Background: two of these members close the ends of a carrier vehicle's top frame. Positions are from the member's middle, at half its height.

- Fits between two side rails, 20 mm high and 435 mm apart, and is welded to both.
- The payload's lid rests on its top face, flush with the side rails: up to 700 N at mid-length.
- Two cover screws pass through it horizontally at ±150 mm, inside spacers of 10 mm diameter. The spacers need 1 mm of float all round.
- A fuse holder sits on the face toward the vehicle's middle. Its two M4 screws are 62 mm apart, centred at +90 mm, with no access from behind.
- A lug for the lid's middle screw is welded to the same face at mid-length.
- Dry indoor air. Yearly need: 240.

Taken as simply supported, 700 N in the middle of 435 mm gives 76 N m. A 20 x 20 x 2 mm tube, with a modulus of about 725 mm³, sees 105 MPa, under half of S235's yield, and sags about 0.8 mm. The 20 mm height keeps its top flush with the side rails under the lid.

The cover's spacers pass through 12 mm holes in both side walls. These lie at mid-height, where bending stress is lowest, and leave the 1 mm of float.

The fuse holder's screws need threads that set from one side, so two 6 mm holes for M4 rivet nuts go through the inner wall only, at 59 and 121 mm. Both ends of the frame get the same part, though only one carries a fuse holder.

CAD program (OpenSCAD, mm):

```openscad
// Cross rail.

$fn = 96;

COVER_SCREW_X = 150;
COVER_SPACER_HOLE = 12;
HATCH_SCREW_X = 227.5;
TUBE = 20;
TUBE_WALL = 2;
TUBE_R = 3;
FRAME_IN = HATCH_SCREW_X - TUBE / 2;
FUSE_NUT_D = 6;
FUSE_X = 90;
FUSE_SCREWS = 62;

module rounded_square(size, r) {
    offset(r = r)
        square(size - 2 * r, center = true);
}

module box_tube() {
    difference() {
        rounded_square(TUBE, TUBE_R);
        rounded_square(TUBE - 2 * TUBE_WALL, TUBE_R - TUBE_WALL);
    }
}

module pair(apart, x = 0, y = 0) {
    for (side = [-1, 1])
        translate([x + side * apart / 2, y])
            children();
}

difference() {
    rotate([90, 0, 90])
        linear_extrude(height = 2 * FRAME_IN, center = true)
            box_tube();

    // for the spacers on the cover's screws
    rotate([90, 0, 0])
        pair(2 * COVER_SCREW_X)
            cylinder(h = 2 * TUBE, d = COVER_SPACER_HOLE, center = true);

    // the inner wall takes the fuse holder's nuts
    rotate([90, 0, 0])
        pair(FUSE_SCREWS, x = FUSE_X)
            cylinder(h = TUBE, d = FUSE_NUT_D);
}
```
